Link between a robot's shoulder and elbow. Datum: shoulder axis at its reducer's output face; x toward the robot's middle, z toward the elbow.
- Shoulder output: spigot 220, twelve M16 on 180, 8 mm dowel at z 90. Behind it, a casing, 246 mm wide from x 12 and 295 at x 50–75, then a fixed 336 mm barrel.
- Elbow output, parallel, at x 34, z 860: spigot 140, eight M16 on 86, dowel 43 further up. The elbow's rim, 260 across, starts at x 60.
- Two 28 mm hoses pass from shoulder to elbow.
- Peak 7.4 kN·m in the swing plane; about 2 kN·m twist.
- Carries a rear buffer (M12, 80 mm wide) at x 3, z 156, 160 behind the axis, and two elbow buffers (M8, 40 mm wide) back to back, 60 apart, at x 81, z 708, 100 kN each.
- A fixed buffer strikes the front flank at x 79, z 167 with 76 kN.
- Also takes, on its outer side, a twin hose clamp (M8) near each end, a clip (M8) for a 20 mm hose and a cover over each set of output bolts; inside, an M6 earth screw. To set the axes to zero: a notch for a 6 mm blade at the shoulder, a hole for a 6 mm pin at the elbow.
- 400 yearly.

Stiffness and blows at the stops matter more than strength. A hollow beam in ductile iron, sand-cast on two cores, gives both cheaply. Between the hubs its section modulus is at least about 0.4 million mm³, so 7.4 kN·m makes under 20 MPa. A blow on an elbow buffer, 100 kN at 152 mm from the elbow's axis, brings 15 kN·m and about 40 MPa, still well under the 250 at which common ductile iron yields.

The beam tapers from 292 mm wide near the shoulder to about 198 near the elbow, as the moment falls. Side walls are about 18 mm and the outer wall is 15.

The hoses run inside. They enter and leave by two windows 76 mm wide in the outer face, which also carry the core. The windows lie near the neutral axis for the main bending.

The shoulder hub is a shroud round the reducer's casing, about 5 mm clear of it, and the inner side is cut back for the barrel. Both outputs are bolted from outside, through wells. A solid lug 60 mm wide carries the elbow buffers back to back, so their blow goes straight into the beam.

CAD program (build123d, mm):

```python
"""Lower arm. Its origin lies on the shoulder axis, 225 further toward the robot's middle than the brief's datum:
x here is the brief's x less 225. y points to the rear. Axis and reducer 2 are the shoulder's, 3 the elbow's."""

import math
from collections import namedtuple
from functools import cache
from itertools import accumulate
from build123d import *

ARM_L = 860
STOCK = 3  # on cast faces that are machined
DRAFT = math.tan(math.radians(1.5))
SLIP = 0.04
LEAD_IN = 0.5
PITCH = {3: 0.5, 4: 0.7, 5: 0.8, 6: 1, 8: 1.25, 10: 1.5, 12: 1.75, 16: 2, 20: 2.5}
TAP_DRILL = {3: 2.5, 4: 3.3, 5: 4.2, 6: 5, 8: 6.8, 10: 8.5, 12: 10.2, 16: 14, 20: 17.5}
CLEAR = {3: 3.4, 4: 4.5, 5: 5.5, 6: 6.6, 8: 9, 10: 11, 12: 13.5, 16: 17.5, 20: 22}
COUNTERBORE = {4: 8, 5: 10, 6: 11, 8: 15, 10: 18, 12: 20, 16: 26}
TOE_SLOPE = 30  # of the seat for the forward buffer of axis 2
SIDES = {"+X": ((1, 0, 0), (0, 0, 1)), "-X": ((-1, 0, 0), (0, 0, 1)), "+Y": ((0, 1, 0), (1, 0, 0)),
         "-Y": ((0, -1, 0), (1, 0, 0)), "+Z": ((0, 0, 1), (1, 0, 0)), "-Z": ((0, 0, -1), (1, 0, 0)),
         "toe": ((0, *polar(1, 90 + TOE_SLOPE)), (1, 0, 0))}


def facing(side, at=(0, 0, 0)):
    """The plane through a point that looks to one side."""
    return Plane(Vector(at), x_dir=SIDES[side][1], z_dir=SIDES[side][0])


def spots(side, at, offsets):
    return [facing(side, at).from_local_coords((u, v, 0)) for u, v in offsets]


def circle_of(side, at, pcd, count, start=None):
    """A bolt circle; it starts half a pitch off the plane's x."""
    start = 180 / count if start is None else start
    return spots(side, at, [polar(pcd / 2, start + 360 * k / count) for k in range(count)])


def turns(corners):
    """Each corner (u, v) as its point, and each (u, v, radius) as the start, middle and end of its arc."""
    points, out = [Vector(*c[:2]) for c in corners], []
    for k, (corner, p) in enumerate(zip(corners, points)):
        if len(corner) < 3:
            out.append([p])
            continue
        a, b, r = (points[k - 1] - p).normalized(), (points[(k + 1) % len(points)] - p).normalized(), corner[2]
        half = math.radians(a.get_angle(b)) / 2
        out.append([p + a * r / math.tan(half), p + (a + b).normalized() * (r / math.sin(half) - r), p + b * r / math.tan(half)])
    return out


def rounded(corners):
    """A polygon through (u, v) or (u, v, corner radius)."""
    arcs, edges = turns(corners), []
    for arc, after in zip(arcs, arcs[1:] + arcs[:1]):
        edges += [Edge.make_three_point_arc(*arc)] if len(arc) > 1 else []
        edges.append(Edge.make_line(arc[-1], after[0]))
    return Face(Wire(edges))


def slab(u0, u1, v0, v1, radius, inset=0):
    u0, u1, v0, v1, r = u0 + inset, u1 - inset, v0 + inset, v1 - inset, radius - inset
    return rounded([(u0, v0, r), (u1, v0, r), (u1, v1, r), (u0, v1, r)])


def pear(r0, r1, length):
    """Two circles on the v axis and their tangents."""
    lean = math.degrees(math.asin((r0 - r1) / length))
    (u0, v0), (u1, v1) = polar(r0, lean), polar(r1, lean)
    with BuildSketch() as sketch:
        with BuildLine():
            ThreePointArc((-u0, v0), (0, -r0), (u0, v0))
            Line((u0, v0), (u1, length + v1))
            ThreePointArc((u1, length + v1), (0, length + r1), (-u1, length + v1))
            Line((-u1, length + v1), (-u0, v0))
        make_face()
    return sketch.face()


def spun(profile, plane=Plane.XY):
    """A body of revolution about the plane's normal, through (r, z) or (r, z, corner radius)."""
    return Solid.revolve(Plane.XZ * rounded(profile), 360, Axis.Z).moved(plane.location)


def boss(side, at, d, height, edge=2):
    """A drafted round boss that ends at a point."""
    return spun([(0, 0), (d / 2, 0, edge), (d / 2 + 1.5 * DRAFT * height, -height), (0, -height)], facing(side, at))


def along_x(x, sketch):
    return Plane.YZ.offset(x) * sketch


def along_z(z, sketch):
    return Plane.XY.offset(z) * sketch


def lofted(sections, first=0, last=0, ruled=True):
    """A loft, with a radius on the edge of its first and of its last face."""
    with BuildPart() as body:
        loft(sections, ruled=ruled)
        for section, radius in ((sections[0], first), (sections[-1], last)):
            if radius:
                fillet(min(body.faces(), key=lambda f: (f.center() - section.center()).length).edges(), radius)
    return body.part


Seat = namedtuple("Seat", "name side points d depth open rise lead", defaults=(0, 0, STOCK, 0))  # round face or bore; open: diameter already free
Pocket = namedtuple("Pocket", "name side points u v radius depth rise", defaults=(0,))
Flat = namedtuple("Flat", "name side points u v rise")
Drilled = namedtuple("Drilled", "name side points d depth")
Sunk = namedtuple("Sunk", "name side points d depth rise", defaults=(0,))  # flat-bottomed counterbore
Reamed = namedtuple("Reamed", "name side points d depth lead", defaults=(0,))
Tapped = namedtuple("Tapped", "name side points d depth fine", defaults=(0,))  # fine: the pitch, if it isn't coarse


def zero_notch(side, at):
    """A notch in a rim; a 6 mm gauge blade drops into it and its mate when the axis stands at zero"""
    return Pocket("zero notch", side, [at], 6, 16, 2.5, 6)


def tap_sizes(cut):
    """The pitch and the drill of a tapped hole."""
    return (cut.fine, cut.d - cut.fine) if cut.fine else (PITCH[cut.d], TAP_DRILL[cut.d])


def cutter(cut):
    """What one feature takes away, with its mouth at the origin."""
    if isinstance(cut, Flat):
        return Solid.make_box(cut.u, cut.v, cut.rise + 1, Plane((-cut.u / 2, -cut.v / 2, 0)))
    if isinstance(cut, Pocket):
        with BuildPart() as pocket:
            with BuildSketch(Plane.XY.offset(-cut.depth)):
                SlotOverall(cut.u, cut.v) if 2 * cut.radius == cut.v else RectangleRounded(cut.u, cut.v, cut.radius)
            extrude(amount=cut.depth + cut.rise + 1)
        return pocket.part
    r, low, top = cut.d / 2, -cut.depth, getattr(cut, "rise", 0) + 1
    if isinstance(cut, Tapped):
        pitch, drill = tap_sizes(cut)
        core, floor = drill / 2, low - 3 * pitch
        return spun([(0, floor), (core, floor), (core, low), (r, low), (r, top), (0, top)])
    if lead := getattr(cut, "lead", 0):
        low = low or -2 * lead
        return spun([(0, low - 0.6 * r * isinstance(cut, Reamed)), (r, low), (r, -lead), (r + lead + 0.2, 0.2), (r + lead + 0.2, top), (0, top)])
    return spun([(0, low), (r, low), (r, top), (0, top)])


def machine(cuts):
    """Cuts the features out of the part that is being built."""
    tools = [tool.moved(facing(cut.side, p).location) for cut, tool in zip(cuts, map(cutter, cuts)) for p in cut.points]
    if tools:
        add(tools, mode=Mode.SUBTRACT)


def bore(name, side, at, d, depth, free=0):
    """A fitting bore with a lead-in, in a face that is already machined."""
    return Seat(name, side, at if isinstance(at, list) else [at], d, depth, free, 0, LEAD_IN)


def counterbored(name, side, points, m, depth, through, rise=0):
    return [Sunk(name + " counterbores", side, points, COUNTERBORE[m], depth, rise), Drilled(name, side, points, CLEAR[m], through)]


Ring = namedtuple("Ring", "pcd count m")
Reducer = namedtuple("Reducer", "flange thick body below above out out_z input case_bolts out_bolts out_seal tail", defaults=(0, 0))  # tail: of the carrier, behind the case
REDUCER_2 = Reducer(295, 25, 246, 48, 63, 220, 75, 46, Ring(272, 12, 12), Ring(180, 12, 16))
REDUCER_3 = Reducer(238, 22, 202, 43, 36, 140, 61, 46, Ring(222, 16, 8), Ring(86, 8, 16))
REDUCER_5 = Reducer(160, 12, 122, 13, 36, 96, 44, 42, Ring(144, 12, 6), Ring(78, 12, 8), 60)
REDUCER_6 = Reducer(133, 16, 113, 11, 37, 94, 40, 24, Ring(123, 16, 5), Ring(78, 12, 6), 60, 11)
DOWEL_D = 8
DOWEL_OUT = 6
SLOT_OVER = 2
DOWEL_6_D = 5
ZERO_PIN_D = 6
CARRIER_CAP_D = 47


def bolts(side, at, bolt_ring):
    return circle_of(side, at, bolt_ring.pcd, bolt_ring.count)


def dowel_of(unit):
    """The diameter of the dowel that clocks a carrier, and how far it stands off the axis."""
    return DOWEL_6_D if unit is REDUCER_6 else DOWEL_D, unit.out_bolts.pcd / (-2 if unit is REDUCER_5 else 2)


def dowel_spot(side, at, reducer):
    return spots(side, at, [(dowel_of(reducer)[1], 0)])


def dowel_slot(name, side, points, d=DOWEL_D):
    """The pilot centres and the dowel only clocks, so its slot is close across and runs toward the axis"""
    return Pocket(name, side, points, d + SLOT_OVER, d + SLIP, (d + SLIP) / 2, DOWEL_OUT + 1)


CLAMP_W = 80
CLAMP_L = 30
BARREL_R = 168
BARREL_SEAT = -150
Buffer = namedtuple("Buffer", "d high m stud shore")
SHOULDER_BUFFER = Buffer(80, 40, 12, 20, 95)
ELBOW_BUFFER = Buffer(40, 40, 8, 16, 95)
BUFFER_AT = (-222, 160, 156)
ARM_OUT, ARM_CREASE, ARM_PARTING, ARM_SKIRT, ARM_ELBOW_FACE = -284, -238, -222, -155, -170
ARM_REST = -80  # flat on which it lies for milling
ARM_STATIONS = (170, 320, 520, 720)
ARM_FACE_WIDTHS = (150, 98, 80, 78, 80, 86)  # half widths: shoulder hub, the stations, elbow hub
ARM_FULL_WIDTHS = (171, 146, 128, 110, 99, 97)
ARM_INNER = ((140, -70), (730, -171))  # z, x on the slanted inner face
ARM_ROOM = [(130, 128, -86), (320, 110, -117), (520, 92, -151), (770, 80, -194)]  # z, half width, inner x
ARM_WALL, ARM_DISH, ARM_DISH_R, ARM_POCKET, ARM_POCKET_R = 15, -256, 116, -221, 57
ARM_WINDOWS = ((90, 262), (640, 756))  # z to z, for the hoses
ARM_WINDOW_W = 76
ARM_PADS = [(-60, 290), (-60, 668), (22, 450)]  # y, z
HUB_BOSSES = (14, 25)  # degrees below the front
HUB_LUG, HUB_LUG_W = [(162, -2), (192, 35), (160, 41)], 38  # the wedge that they stand on: radius and angle
STOP_LUG_X = -144
STOP_LUG_Z = ARM_L - 152
STOP_LUG_W = 60


def arm_outline(widths, x_at, inset=0):
    """Points round the arm, seen from its side: two hubs and flowing flanks."""
    r0, *flank, r1 = (w - inset for w in widths)
    half = [polar(r0, a) for a in range(-90, 1, 30)] + list(zip(flank, ARM_STATIONS))
    half += [(u, ARM_L + v) for u, v in (polar(r1, a) for a in range(0, 91, 30))]
    return [Vector(x_at(z), y, z) for y, z in half[::-1] + [(-u, v) for u, v in half[1:-1]]]


def arm_beam():
    """Outer face, broad chamfer, drafted sides and slanted inner face, with round edges between them."""
    face, crease = arm_outline(ARM_FACE_WIDTHS, lambda z: ARM_OUT), arm_outline(ARM_FULL_WIDTHS, lambda z: ARM_CREASE, 0.8)
    parting, inner = arm_outline(ARM_FULL_WIDTHS, lambda z: ARM_PARTING), arm_outline(ARM_FULL_WIDTHS, arm_inner_x, 5)
    knots = [0, *accumulate((b - a).length for a, b in zip(parting, parting[1:] + parting[:1]))]

    def wire(points):
        return Wire([Edge.make_spline(points, periodic=True, parameters=knots)])

    def toward(points, others, length):
        return [p + (q - p).normalized() * length for p, q in zip(points, others)]

    def corner_band(before, corner, after):
        return [before, [(a + c * 2 + b) / 4 for a, c, b in zip(before, corner, after)], after]

    first = corner_band(arm_outline(ARM_FACE_WIDTHS, lambda z: ARM_OUT, 8), face, toward(face, crease, 10))
    second = corner_band(toward(crease, face, 14), crease, toward(crease, parting, 12))
    third = corner_band(toward(inner, parting, 11), inner, arm_outline(ARM_FULL_WIDTHS, arm_inner_x, 15))
    bands = [first, [first[-1], second[0]], second, [second[-1], parting], [parting, third[0]], third]
    skin = [f for rows in bands for f in Shell.make_loft([wire(points) for points in rows]).faces()]
    return Solid(Shell([*skin, Face(wire(first[0])), Face(wire(third[-1]))]))


def arm_inner_x(z):
    (z0, x0), (z1, x1) = ARM_INNER
    return x0 + (x1 - x0) * (z - z0) / (z1 - z0)


def arm_haunch():
    """The room that the arm leaves for the barrel, seen from the front."""
    return Plane.XZ * rounded([(ARM_SKIRT + 1, -200), (ARM_SKIRT + 1, 112, 12), (ARM_REST, 140), (ARM_REST, 260), (0, 260), (0, -200)])


@cache
def arm_skin():
    axis = facing("+X")
    with BuildPart() as body:
        add(arm_beam())
        add(boss("+X", (ARM_ELBOW_FACE + STOCK, 0, ARM_L), 152, 50))
        add(spun([(0, CARRIER_3_X + STOCK), (65, CARRIER_3_X + STOCK, 3), (67, ARM_ELBOW_FACE + 5), (0, ARM_ELBOW_FACE + 5)], facing("+X", (0, 0, ARM_L))), mode=Mode.SUBTRACT)
        add(boss("+Y", BUFFER_AT, SHOULDER_BUFFER.d + 4, 62))
        add(lofted([along_x(ARM_PARTING + way * HUB_LUG_W / 2, rounded([(*polar(r - abs(way), 180 + a), 4) for r, a in HUB_LUG])) for way in (-1, 0, 1)]))
        add([boss("-Y", (ARM_PARTING, -184, 0), 26, 22, 4).rotate(Axis.X, a) for a in HUB_BOSSES])
        add(lofted([along_x(x, slab(-STOP_LUG_W / 2, STOP_LUG_W / 2, STOP_LUG_Z - ELBOW_BUFFER.d / 2 - grow, STOP_LUG_Z + ELBOW_BUFFER.d / 2 + grow / 8, 4))
                    for x, grow in ((STOP_LUG_X + ELBOW_BUFFER.d / 2, 0), (ARM_ELBOW_FACE - 6, 10))]))
        add([boss("-X", (ARM_OUT - 8, y, z), 28, 20, 3) for y, z in ARM_PADS])
        add(spun([(0, ARM_SKIRT), (BARREL_R + 9, ARM_SKIRT, 3), (BARREL_R + 13, 0), (0, 0)], axis.rotated((180, 0, 0))), mode=Mode.SUBTRACT)  # notch round the barrel
        extrude(arm_haunch(), amount=200, both=True, mode=Mode.SUBTRACT)
        add(lofted([along_x(x, pear(ARM_DISH_R + grow, 30 + grow, 150)) for x, grow in ((ARM_DISH - STOCK, 4), (ARM_OUT - 2, 18))], first=5), mode=Mode.SUBTRACT)
        add(spun([(0, -218), (151, -218, 5), (154, ARM_SKIRT + 5), (0, ARM_SKIRT + 5)], axis), mode=Mode.SUBTRACT)  # shroud of reducer 2
    return body.part


def arm_well():
    """The well for the bolts under the elbow cover"""
    return spun([(0, ARM_POCKET - STOCK), (ARM_POCKET_R, ARM_POCKET - STOCK, 3), (ARM_POCKET_R, ARM_OUT), (ARM_POCKET_R - 2, ARM_OUT - 50), (0, ARM_OUT - 50)], facing("+X", (0, 0, ARM_L)))


def arm_windows():
    """The two hose windows; their prints carry the core."""
    return [lofted([along_x(x, slab(-ARM_WINDOW_W / 2, ARM_WINDOW_W / 2, max(z0, 150), z1, 34, inset)) for x, inset in ((ARM_DISH - 1, 0), (ARM_OUT - 36, 3))]) for z0, z1 in ARM_WINDOWS]


@cache
def arm_room():
    """The hollow of the arm with its windows."""
    x0, sections = ARM_OUT + ARM_WALL, []
    for z, w, x1 in ARM_ROOM:
        flat = min(w - 12, 68)
        sections.append(along_z(z, rounded([(x0, -flat, 8), (ARM_CREASE + 8, -w, 12), (x1, -w + 2, 10), (x1, w - 2, 10), (ARM_CREASE + 8, w, 12), (x0, flat, 8)])))
    with BuildPart() as room:
        loft(sections)
        add(spun([(0, -300), (166, -300), (166, -175), (BARREL_R + 22, -165), (BARREL_R + 25, 0), (0, 0)], facing("+X").rotated((180, 0, 0))), mode=Mode.SUBTRACT)
        for window in arm_windows():
            add(window)
    return room.part


ELBOW_SEAT = -130
CARRIER_2_X, CARRIER_3_X = BARREL_SEAT - REDUCER_2.out_z, ELBOW_SEAT - REDUCER_3.out_z
ARM_SUNK = 17
ELBOW_COVER_X = ARM_OUT + 6
SHOULDER_COVER_D, ELBOW_COVER_D = 222, 138
SHOULDER_COVER_SCREWS, ELBOW_COVER_SCREWS = [polar(98, a) for a in (30, 150, 210, 330)], [polar(63, a) for a in (45, 135, 225, 315)]
CLAMP_AT, ARM_PAD_X = (ARM_DISH, 0, 130), ARM_OUT - 6
UPPER_CLAMP_AT = (ARM_OUT + 2, 0, 778)  # it holds the hoses clear of the upper window, and aims them at axis 3
ARM_EARTH_AT = (-179, 0, STOP_LUG_Z)  # inside, behind the upper window
ELBOW_BUFFERS = {side: (STOP_LUG_X, way * STOP_LUG_W / 2, STOP_LUG_Z) for side, way in (("+Y", 1), ("-Y", -1))}
ARM_CUTS = [
    Seat("earth face", "-X", [ARM_EARTH_AT], 44, 0, 0, 9),
    Tapped("earth", "-X", [ARM_EARTH_AT], 6, 10),
    zero_notch("+X", (ARM_SKIRT, -BARREL_R, 0)),
    Reamed("zero pin", "+Z", [(STOP_LUG_X, 0, STOP_LUG_Z + ELBOW_BUFFER.d / 2 + 1)], ZERO_PIN_D, ELBOW_BUFFER.d + 8),
    *[Tapped("elbow buffer", side, [at], ELBOW_BUFFER.m, ELBOW_BUFFER.stud + 2) for side, at in ELBOW_BUFFERS.items()],
    Seat("shoulder eye", "-X", [(ARM_DISH, 0, 0)], 90, 40, 0, ARM_DISH - ARM_PAD_X + STOCK),
    Seat("dish", "-X", [(ARM_DISH, 0, 0)], SHOULDER_COVER_D + 4, open=86),
    Pocket("clamp seat", "-X", [(ARM_DISH - STOCK, 0, CLAMP_AT[2] - 3)], CLAMP_L + 16, CLAMP_W + 6, 8, STOCK, 4),
    *counterbored("carrier 2 bolts", "-X", bolts("-X", (ARM_DISH, 0, 0), REDUCER_2.out_bolts), REDUCER_2.out_bolts.m, ARM_SUNK, 40),
    Tapped("shoulder cover", "-X", spots("-X", (ARM_DISH, 0, 0), SHOULDER_COVER_SCREWS), 5, 10),
    Tapped("clamp", "-X", [CLAMP_AT], 8, 18),
    Seat("upper clamp seat", "-X", [UPPER_CLAMP_AT], CLAMP_W + 8),
    Tapped("upper clamp", "-X", [UPPER_CLAMP_AT], 8, 15),
    Seat("pads", "-X", [(ARM_PAD_X, y, z) for y, z in ARM_PADS], 32, 0, 0, 2),
    Tapped("pads", "-X", [(ARM_PAD_X, y, z) for y, z in ARM_PADS], 8, 18),
    Seat("cover recess", "-X", [(ARM_OUT, 0, ARM_L)], ELBOW_COVER_D + 2, ELBOW_COVER_X - ARM_OUT, 100, 0),
    Seat("well floor", "-X", [(ARM_POCKET, 0, ARM_L)], 2 * ARM_POCKET_R - 2),
    Seat("elbow eye", "-X", [(ARM_POCKET, 0, ARM_L)], CARRIER_CAP_D + 5, 35, 0, 0),  # the way to the carrier's cap
    Drilled("carrier 3 bolts", "-X", bolts("-X", (ARM_POCKET, 0, ARM_L), REDUCER_3.out_bolts), CLEAR[REDUCER_3.out_bolts.m], 40),
    Tapped("elbow cover", "-X", spots("-X", (ELBOW_COVER_X, 0, ARM_L), ELBOW_COVER_SCREWS), 5, 10),
    Seat("shroud floor", "+X", [(CARRIER_2_X + 5, 0, 0)], 250, 0, 0, 2),
    bore("carrier 2 pilot", "+X", (CARRIER_2_X + 5, 0, 0), REDUCER_2.out, 5, 86),
    dowel_slot("dowel slot 2", "+X", dowel_spot("+X", (CARRIER_2_X, 0, 0), REDUCER_2)),
    Seat("elbow face", "+X", [(ARM_ELBOW_FACE, 0, ARM_L)], 156),
    bore("carrier 3 pilot", "+X", (ARM_ELBOW_FACE, 0, ARM_L), REDUCER_3.out, ARM_ELBOW_FACE - CARRIER_3_X, 116),
    Seat("carrier 3 face", "+X", [(CARRIER_3_X, 0, ARM_L)], 120, open=48),
    dowel_slot("dowel slot 3", "+X", dowel_spot("+X", (CARRIER_3_X, 0, ARM_L), REDUCER_3)),
    Tapped("buffer", "+Y", [BUFFER_AT], SHOULDER_BUFFER.m, SHOULDER_BUFFER.stud + 3)]

with BuildPart() as arm:
    add(arm_skin())
    add([arm_room(), arm_well()], mode=Mode.SUBTRACT)
    machine(ARM_CUTS)

result = arm.part
```
